This part closes our bench dispenser from below and carries its controller. Take x from the centre line and y backwards from the front of the housing.

- The frame's two flanges rest on it, from x = ±158 to ±172 and y = 44 to 292. They hold M3 nuts at x = ±163.5, y = 80 and 260. The frame's rear wall stands on it too, with its outer face at y = 322.
- The controller, 150 x 100 mm, is centred on (-85, 269). Its four standoffs, at ±70 and ±45 from there, press into 4.2 mm holes.
- Four rubber feet of 16 mm are glued on at x = ±158, y = 56 and 290. The instrument weighs up to 11 kg.

For service it comes off with the controller on it: 10 mm forward, 3 mm sideways, then down. The housing's side walls stand at x = ±174, and its front wall at y = 11 near the corners. Water or ethanol that gets inside must run out ahead of the controller. 500 a year.

Nothing here needs a fold, so the floor is a flat sheet of DC01 steel, 337 x 298 x 1.52 mm. All its holes are round, and a turret punch makes them with standard tools. Zinc plating after punching covers the cut edges too.

The feet are centred under the inner edges of the frame's flanges. Each foot's share, 11 x 9.81/4 = 27 N, therefore enters the frame with hardly any bending of the sheet.

The front edge lies at y = 24. Moved 10 mm forward, it still clears the front wall by 3 mm. The side edges at ±168.5 leave 2.5 mm after the 3 mm sideways move.

Four 3.4 mm holes take the M3 screws, and four of 4.2 mm the standoffs. Three 6 mm drains lie at y = 150 and 190, ahead of the controller's front edge at y = 219.

The model, in build123d:

```python
"""Floor."""

from math import radians, tan
from build123d import *

Z = Vector(0, 0, 1)
CUT = Mode.SUBTRACT
SHEET = 1.52
CLINCH_HOLE = 4.2
CHASSIS_Y = (44, 322)
REAR = CHASSIS_Y[1]
FLOOR_W, FLOOR_FRONT, FLOOR_DRAINS = 337, 24, [(-90, 190), (0, 150), (140, 190)]
DECK_SCREWS, FLOOR_SCREWS = ([(x, y) for x in (-163.5, 163.5) for y in rows] for rows in ((147, 283), (80, 260)))
BOARD = (-85, 269)
BOARD_HOLES = [(x, y) for x in (-70, 70) for y in (-45, 45)]


def rect(x0, x1, y0, y1, r=0, mode=Mode.ADD):
    with Locations(((x0 + x1) / 2, (y0 + y1) / 2)):
        RectangleRounded(x1 - x0, y1 - y0, r, mode=mode) if r else Rectangle(x1 - x0, y1 - y0, mode=mode)


def block(x0, x1, y0, y1, z0, z1, r=0, taper=0, mode=Mode.ADD):
    """Extrudes a rectangle with corners r from z0 to z1."""
    with BuildSketch(Plane.XY.offset(z0)) as sketch:
        rect(x0, x1, y0, y1, r)
    return extrude(sketch.sketch, z1 - z0, taper=taper, mode=mode)


def aim(point, way=Z):
    return Location(Plane(tuple(Vector(point)), z_dir=way))


def pegs(points, d, length, way=Z, taper=0, mode=Mode.ADD):
    """Round bosses that run from the points along way."""
    with Locations(*(aim(p, way) for p in points)):
        size = (Align.CENTER, Align.CENTER, Align.MIN)
        if taper:
            Cone(d / 2, d / 2 - length * tan(radians(taper)), length, align=size, mode=mode)
        else:
            Cylinder(d / 2, length, align=size, mode=mode)


def holes(points, d, depth, way=Z, taper=0):
    pegs(points, d, depth, way, taper, CUT)


def level(points, z):
    return [(p[0], p[1], z) for p in map(tuple, points)]


with BuildPart() as floor:
    block(-FLOOR_W / 2, FLOOR_W / 2, FLOOR_FRONT, REAR, 0, SHEET)
    holes(level(FLOOR_SCREWS, 0), 3.4, SHEET)
    holes(level(FLOOR_DRAINS, 0), 6, SHEET)
    holes([(BOARD[0] + x, BOARD[1] + y, 0) for x, y in BOARD_HOLES], CLINCH_HOLE, SHEET)

result = floor.part
```
